- Encloses the brake and the encoder board on the back of a wheel motor, against dust and knocks.
- All distances run from the motor's end face.
- The end face is 72 mm in diameter, with a 54 mm spigot 2 mm high and four M3 screws on a 66 mm circle, 45 degrees off the leads. The same screws alone hold the motor's end shield, which carries the brake and a rotor bearing.
- The brake is 48 mm in diameter and reaches 17 mm. The encoder board, 36 mm in diameter, reaches 24.6 mm with its screws.
- Two 4 mm leads leave straight up, at 11 and 23.5 mm. They are plugged in before the cover goes on, and must stay plugged when it comes off. A rubber entry seals them.
- A gearbox stands 50 mm away in line with the motor. Its flank reaches to 12 mm from the end face. At 30 mm it passes 34 mm from the motor's axis, or 32.5 mm when the wheel rocks.
- The screws clamp the end shield through the cover. No other load but handling. 240 a year.

The leads decide the shape. They are already plugged in when the cover arrives, so a closed hole would not do. An 8 mm slot runs from a round end at the farther lead to the open rim, through the flange, and the cover slides over both leads.

The rest is a plain cup, turned from 6061. Its 54 mm bore fits the motor's spigot. The floor lies 28 mm from the end face inside, 3.4 mm clear of the encoder's screws, and is 2 mm thick.

The wall is 2.5 mm, which gives 59 mm outside and leaves room for the M3 heads on their 66 mm circle. A 3 mm flange matches the motor's 72 mm. The screws hold the end shield through it, so it must be metal: plastic would creep and let the shield and its brake come loose. With the cover off, the brake does not hold the wheel.

After turning, the cup is bored in soft jaws, drilled, slotted and anodised black. At 30 mm overall it ends 20 mm short of the gearbox in line, and at 59 mm across it passes the flank by 3 mm when the wheel rocks. That is too little room to draw it straight off over the encoder, which reaches 24.6 mm, so the wheel drive comes out of the frame first.

The model, in build123d:

```python
"""Motor cover. Its slot is open to the rim, so it slides over the plugged leads of brake and encoder.

z = 0 is the outside of its floor, the motor's end face lies at z = 30, and the leads leave along +y.
COVER_W and LEADS_W are measured from the robot's centre plane.
"""

from collections import namedtuple
from math import cos, radians, sin, tan
from build123d import *

Y = Vector(0, 1, 0)
Z = Vector(0, 0, 1)
LEAD_IN = 0.3  # the chamfer at the mouth of a reamed hole
MOTOR_D = 72
MOTOR_PCD = 66
COVER_W = 79
LEADS_W = {"encoder": 85.5, "brake": 98, "motor": 122}
PITCH = {2: 0.4, 2.5: 0.45, 3: 0.5, 4: 0.7, 5: 0.8, 6: 1, 8: 1.25}
CLEAR = {2: 2.4, 2.5: 2.9, 3: 3.4, 4: 4.5, 5: 5.5, 6: 6.6, 8: 9}
COUNTERBORE = {3: 6, 4: 8, 5: 10}
SUNK = 2.24  # a countersunk head, in diameters (ISO 10642)
Hole = namedtuple("Hole", "kind d at along depth pitch runout", defaults=(3,))  # runout: the pitches by which a blind hole is deeper than its thread
Turned = namedtuple("Turned", "outside inside edge", defaults=((), 0.5))


def way(angle):
    return Vector(cos(radians(angle)), sin(radians(angle)))


def circle(count, diameter, start=0, centre=(0, 0)):
    return [tuple(Vector(centre) + way(start + 360 * k / count) * diameter / 2)[:2] for k in range(count)]


def facing(at, out):
    return Plane(at, z_dir=out).location


def holes(kind, d, spots, along, depth, z=None, pitch=None, **more):
    return [Hole(kind, d, Vector(spot) if z is None else Vector(*spot, z), along, depth, pitch or PITCH.get(d), **more) for spot in spots]


def drill_size(hole):
    return round(hole.d - hole.pitch, 2) if hole.kind in ("tapped", "blind") else CLEAR[hole.d] if hole.kind in ("clear", "sunk", "counterbored") else hole.d


def drill_depth(hole):
    """How far the drill's full diameter goes."""
    return hole.depth + {"blind": hole.runout * (hole.pitch or 0), "dowel": 1}.get(hole.kind, 0)


def spun(points):
    return Solid.revolve(Face(Wire.make_polygon([(r, 0, z) for r, z in points])), 360, Axis.Z)


def drill(rows):
    """Sinks a table of holes into the piece that is being built."""
    tools = []
    for hole in rows:
        r, deep = drill_size(hole) / 2, drill_depth(hole)
        mouth = {"sunk": [(SUNK * hole.d / 2, 0), (r, SUNK * hole.d / 2 - r)],
                 "counterbored": [(COUNTERBORE.get(hole.d, 0) / 2, 0), (COUNTERBORE.get(hole.d, 0) / 2, hole.d + 0.2), (r, hole.d + 0.2)],
                 "blind": [(hole.d / 2, 0), (hole.d / 2, hole.depth), (r, hole.depth)],
                 **dict.fromkeys(("reamed", "dowel"), [(r + LEAD_IN, 0), (r, LEAD_IN)])}.get(hole.kind, [(r, 0)])
        side = [(hole.d / 2, 0), (hole.d / 2, deep)] if hole.kind == "tapped" else [*mouth, (r, deep)]
        point = r / tan(radians(59)) if hole.kind in ("drilled", "dowel", "blind") else 0
        tools.append(facing(hole.at, hole.along) * spun([(0, 0), *side, (0, deep + point)]))
    add(tools, mode=Mode.SUBTRACT)


def length(shape):
    return sum(step[-1] for step in shape.outside)


def half_section(shape):
    """The corners (r, z) of a turned shape, up its outside and down its inside, with every outer square edge broken."""
    def side(steps):
        points, z = [], 0
        for *d, long in steps:
            points += [(d[0] / 2, z), (d[-1] / 2, z := round(z + long, 3))]
        return points

    ring = side(shape.outside) + side(shape.inside or [(0, length(shape))])[::-1]
    ring = [Vector(p) for p, q in zip(ring, ring[1:] + ring[:1]) if p != q]
    points = []
    for a, b, c in zip(ring[-1:] + ring, ring, ring[1:] + ring[:1]):
        turn = (b - a).normalized().cross((c - b).normalized()).Z
        size = min(shape.edge, (b - a).length * 0.4, (c - b).length * 0.4)
        if turn > 0.99 and b.X > 0 and size >= 0.2:
            points += [b + (a - b).normalized() * size, b + (c - b).normalized() * size]
        elif abs(turn) > 1e-6:
            points.append(b)
    return [(round(p.X, 3), round(p.Y, 3)) for p in points]


def turn(shape, z=0, mode=Mode.ADD):
    """Revolves a turned shape in the piece that is being built."""
    with BuildSketch(Plane.XZ) as section:
        Polygon(*[(r, z + h) for r, h in half_section(shape)], align=None)
    revolve(section.sketch, Axis.Z, mode=mode)


def doorway(width, top, bottom):
    """An opening with upright sides and a round head."""
    r = width / 2
    head = Edge.make_three_point_arc((r, top - r), (0, top), (-r, top - r))
    return Face(Wire([head, *Wire.make_polygon([(-r, top - r), (-r, bottom), (r, bottom), (r, top - r)], close=False).edges()]))


MOTOR_COVER = Turned([(59, 27), (MOTOR_D, 3)], [(0, 2), (54, 28)])
MOTOR_COVER_HOLES = holes("clear", 3, circle(4, MOTOR_PCD, 45), -Z, 3, z=30)
GROMMET_D = 8
COVER_LEADS = [LEADS_W[name] - COVER_W for name in ("encoder", "brake")]


def lead_slot(wide, end, inner, outer):
    """A slot along the motor cover, between two radii, from a round end at the encoder's lead to z = end."""
    return Solid.extrude(Plane.XZ.offset(-inner) * Rot(0, 0, 180) * doorway(wide, wide / 2 - COVER_LEADS[0], -end), Y * (outer - inner))


with BuildPart() as cover:
    turn(MOTOR_COVER)
    drill(MOTOR_COVER_HOLES)
    add(lead_slot(GROMMET_D, length(MOTOR_COVER), 20, MOTOR_D), mode=Mode.SUBTRACT)

result = cover.part
```
